One forearm is to serve both arms of a toy boxer, 400,000 a year, turning about 67° on a steel pin, steered by a link. Take the elbow's axis and the middle plane of the upper arm's end as datum: that end is 4.6 mm wide, its face is 1.2 outward, level for 4 mm from the axis and then falling away at 38°, and the forearm's rear part passes over it. The pin is 1.82 mm thick, with a 2.8 mm head, 0.7 high, whose underside is 5.6 outward. The link's eye has a 3.48 mm spherical seat behind 3.25 mm lips, centred 24.5 behind the axis and 11 inward; it snaps on from the inner side, its hole up to 25° askew to the elbow's axis, with about 40 N and then carries under 1 N. In front, a fist has a slot 2.26 by 4.26 mm, aimed 28° outward from a point 3 mm out on the axis, between 2.8 and 7.5 mm from it.

If the piece is symmetrical about the plane through pin, wrist and link, it fits left and right, and one mould does for both. I part the ABS there too, and a single slide forms the elbow's bore and the seat of the pin's head.

The bore is 1.9 mm by 4.3 long in a 4.4 mm boss, with 0.08 mm of play. The tail is 3 by 2.8 mm. It runs level at first, 0.3 mm clear of the upper arm, then descends, at first less steeply than the arm falls away, and ends in a 3.4 mm ball. The wrist is a 2.2 by 4.2 mm tongue, so the fist can't twist on it, with 0.06 mm for glue.

The ball's neck is one weak spot. The eye needs room, so it's only 1.4 mm thick beside the ball. That's ample for 1 N, and 40 N straight along the neck make only about 25 MPa. But the eye may come on 25° askew to it: 17 N sideways at 1.5 mm then add about 90 MPa, and ABS yields at about 45. The tail is the other: if the forearm is held at the elbow, even 40 N straight along the neck pass 17 mm from the tail's root at the boss, and bend it to about 170 MPa. The ball must be backed by a fixture while the link is snapped on.

The part in OpenSCAD (millimetres):

```openscad
// Forearm. The elbow's axis is z. In front the wrist plugs into the fist; behind, the tail ends in the guide link's ball.

$fn = 96;
eps = 0.01;

ELBOW_BOSS = [1.25, 5.55];
ELBOW_BOSS_D = 4.4;
ELBOW_BORE = 1.9;
ELBOW_BEVEL = [0.7, 1.0];
ELBOW_HEAD = [2.8, 0.7];
TAIL = [[0, 2.9], [5, 2.9], [9.5, 1.0], [15, -2.6], [20.5, -4.9], [23.3, -7.4]];  // the forearm's middle line behind the elbow
TAIL_SECTION = [3.0, 3.2];
TAIL_BALL = [24.5, 0, -11];
BALL_D = 3.4;
BALL_NECK = [0.9, 10];  // the neck is a cone: its diameter at the ball's middle, and its half angle
WRIST_AT = 3.0;
WRIST_ANGLE = 28;
WRIST_LONG = 7.5;
WRIST_SECTION = [4.2, 2.2];

WRIST_TOP = WRIST_AT + (WRIST_LONG - 1.1) * sin(WRIST_ANGLE) + WRIST_SECTION[0] / 2 * cos(WRIST_ANGLE);

thick = TAIL_SECTION[0];
deep = TAIL_SECTION[1];
foot = ELBOW_BOSS[0];
top = ELBOW_BOSS[1];
boss = ELBOW_BOSS_D / 2;

function heading(a, b) = atan2(b.y - a.y, b.x - a.x);
function normal(a) = [-sin(a), cos(a)];

// The arc that rounds a path's corner, as [point, heading] pairs.
function bend(corner, from, to, r, steps = 8) =
    let (side = sign(to - from),
         middle = corner - r * tan(abs(to - from) / 2) * [cos(from), sin(from)] + side * r * normal(from))
    [for (i = [0:steps]) let (a = from + (to - from) * i / steps) [middle - side * r * normal(a), a]];

// A band along a path, with rounded corners and round ends.
module band(path, radius, half) {
    last = len(path) - 1;
    line = concat(
        [[path[0], heading(path[0], path[1])]],
        [for (k = [1:last - 1])
            each bend(path[k], heading(path[k - 1], path[k]), heading(path[k], path[k + 1]), radius)],
        [[path[last], heading(path[last - 1], path[last])]]
    );
    polygon(concat(
        [for (p = line) p[0] + half * normal(p[1])],
        [for (i = [len(line) - 1:-1:0]) line[i][0] - half * normal(line[i][1])]
    ));
    for (p = [line[0], line[len(line) - 1]])
        translate(p[0]) rotate(p[1]) circle(half);
}

module tail() {
    rotate([90, 0, 0])
        linear_extrude(thick, center = true)
            band(TAIL, 5, deep / 2 - 0.2);
}

module wrist() {
    translate([0, 0, WRIST_AT]) rotate([0, WRIST_ANGLE, 0]) {
        translate([-WRIST_LONG, -WRIST_SECTION[1] / 2, -WRIST_SECTION[0] / 2])
            cube([WRIST_LONG - 1.5, WRIST_SECTION[1], WRIST_SECTION[0]]);
        translate([-2.4, -thick / 2, -1.4])
            cube([2.4, thick, 2.8]);
    }
}

module elbow() {
    hull() {
        translate([0, 0, foot])
            cylinder(r = boss, h = top - ELBOW_BEVEL[1] - foot);
        translate([0, 0, top]) mirror([0, 0, 1])
            cylinder(r = boss - ELBOW_BEVEL[0], h = ELBOW_BEVEL[1]);
    }
}

module guide_ball() {
    end = TAIL[len(TAIL) - 1];
    neck = [end.x, 0, end.y] - TAIL_BALL;
    translate(TAIL_BALL) {
        rotate([0, atan2(neck.x, neck.z), 0])
            cylinder(r1 = BALL_NECK[0] / 2,
                     r2 = BALL_NECK[0] / 2 + norm(neck) * tan(BALL_NECK[1]),
                     h = norm(neck));
        sphere(d = BALL_D);
    }
}

difference() {
    union() {
        tail();
        wrist();
        elbow();
        guide_ball();
    }
    // lead-in
    translate([-20, -3, WRIST_TOP]) cube([40, 6, 20 - WRIST_TOP]);
    // the upper arm's room; as drawn, nothing reaches into it
    translate([-3.3, -4, -3]) cube([6.3, 8, foot + 3]);
    // the elbow's head
    translate([0, 0, top]) cylinder(d = ELBOW_HEAD[0] + 0.4, h = 9 - top);
    // the elbow's bore
    translate([0, 0, foot - eps]) cylinder(d = ELBOW_BORE, h = 6 - foot + eps);
}
```
